Three power drawers in a cabinet plug into sockets at their rear, and this post holds the sockets. It is screwed with M5 to two horizontal supports of insulating laminate, 435 mm apart in height. From the lower screw, the sockets' centres are at 48, 186 and 324 mm on the same vertical line. Each socket has a body of 44 × 24 mm, snaps into a 2 mm panel and must float 2 mm every way; a drawer pushes on it with up to 100 N. Behind the post, two pairs of output leads, each 9 mm thick, rise on the right and need tying. A signal duct begins 35 mm to the right of the line and must be divided from them; to the left, 50 mm are free. Build 800 a year.

The sockets ask for a 2 mm panel, and the drawers' push asks for stiffness. A channel in galvanised steel gives both: 455 mm long and 68 mm wide, turret-punched, tapped and folded.

The three windows are 48 × 28 mm, the socket's body plus 2 mm all round for its float. They leave only 20 mm of the web, so the flanges carry the bending. With 100 N on the middle socket the stress there is about 15 MPa and the post bends under 0.1 mm.

The left flange is 16 mm deep. The right one is 38 mm, so that it covers both pairs of leads and stands as a steel wall between them and the signal duct. Three pairs of 5.5 mm holes in it, 125 mm apart, take the cable ties.

The supports insulate the post, so without an earth a chafed lead would make it live. A tapped M5 hole in the web, 20 mm above the lower screw, takes the ring lug of a 6 mm² earth lead. The 2 mm sheet gives two and a half threads, and the lug lies on bare zinc under an M5 × 10 screw with a captive spring washer. It points down and to the left, clear of the lower screw's head.

The lead goes to the cabinet's earth bar, whose five earth screws are taken. The bar's designer is asked for a sixth: M6, 88 mm from the bar's middle on the side where that place is free, with a 9 mm hole in the plate behind it.

CAD program (OpenSCAD, mm):

```openscad
// Socket post.

$fn = 96;

CAGE_T = 2;
FRONT_Y = 88;
TRAY_L = 590;
PLUG_L = 18;
OVERTRAVEL = 2;
BACKPLANE_Y = FRONT_Y + TRAY_L + PLUG_L + OVERTRAVEL + 2;
INSULATOR_H = 30;
BAR_Y = BACKPLANE_Y + CAGE_T + INSULATOR_H;
DECK_PITCH = 138;
FAN_Z = [for (k = [0:2]) 1518 + DECK_PITCH * k];
DECK_Z = [for (z = FAN_Z) z - 66];  // one deck a phase
DECK_PLUG_AT = [125, 36];
DECK_PLUG = [44, 24];
DECK_FLOAT = 2;
SOCKET_POST_W = 68;
SOCKET_POST_D = [16, 38];  // the deep flange carries the output leads, and screens the signal duct from them
DECK_PLUG_Z = [for (z = DECK_Z) z + DECK_PLUG_AT[1]];
SUPPORT_Z = [1440, 1875];
SUPPORT = [25, 20];
CLEAR_M5 = 5.5;
EARTH_D = 5;  // tapped M5, drawn at the thread's outside diameter
EARTH_UP = 20;  // above the lower screw

TIE_HOLE_D = 5.5;
TIE_HOLE_PITCH = 11;  // a tie goes through a pair of holes
POST_LANE_Y = 752;
POST_TIE_Z = [1575, 1700, 1825];  // at slots of the duct; the middle deck's leads lie one pitch further out

BEND_R = CAGE_T;  // inside radius
eps = 0.1;

// The space within the bent sheet's outside, less an inset; its top lies above the flanges.
module trough(inset) {
    r = BEND_R + CAGE_T;
    offset(r = r - inset)
        translate([-SOCKET_POST_W / 2 + r, r])
            square([SOCKET_POST_W - 2 * r, SOCKET_POST_D[1]]);
}

// Section of bent sheet, with a shallow flange at x- and a deep one at x+.
module section() {
    intersection() {
        difference() {
            trough(0);
            trough(CAGE_T);
        }
        union() {
            translate([-SOCKET_POST_W / 2, 0])
                square([SOCKET_POST_W / 2, SOCKET_POST_D[0]]);
            square([SOCKET_POST_W / 2, SOCKET_POST_D[1]]);
        }
    }
}

module deck_plug_opening() {
    w = DECK_PLUG[0] + 2 * DECK_FLOAT;
    h = DECK_PLUG[1] + 2 * DECK_FLOAT;
    translate([-w / 2, -eps, -h / 2])
        cube([w, CAGE_T + 2 * eps, h]);
}

module support_hole() {
    translate([0, -eps, 0])
        rotate([-90, 0, 0])
            cylinder(d = CLEAR_M5, h = CAGE_T + 2 * eps);
}

// Takes the ring lug of the earth lead, since the supports insulate the post.
module earth_hole() {
    translate([0, -eps, EARTH_UP])
        rotate([-90, 0, 0])
            cylinder(d = EARTH_D, h = CAGE_T + 2 * eps);
}

// A pair of holes through the deep flange, side by side along y.
module tie_holes() {
    for (side = [-1, 1])
        translate([SOCKET_POST_W / 2 - CAGE_T - eps, side * TIE_HOLE_PITCH / 2, 0])
            rotate([0, 90, 0])
                cylinder(d = TIE_HOLE_D, h = CAGE_T + 2 * eps);
}

ends = [-SUPPORT[1] / 2, SUPPORT_Z[1] - SUPPORT_Z[0] + SUPPORT[1] / 2];

difference() {
    translate([0, 0, ends[0]])
        linear_extrude(height = ends[1] - ends[0])
            section();

    for (z = DECK_PLUG_Z)
        translate([0, 0, z - SUPPORT_Z[0]])
            deck_plug_opening();

    for (z = SUPPORT_Z)
        translate([0, 0, z - SUPPORT_Z[0]])
            support_hole();

    earth_hole();

    for (z = POST_TIE_Z)
        translate([0, POST_LANE_Y - BAR_Y, z - SUPPORT_Z[0]])
            tie_holes();
}
```
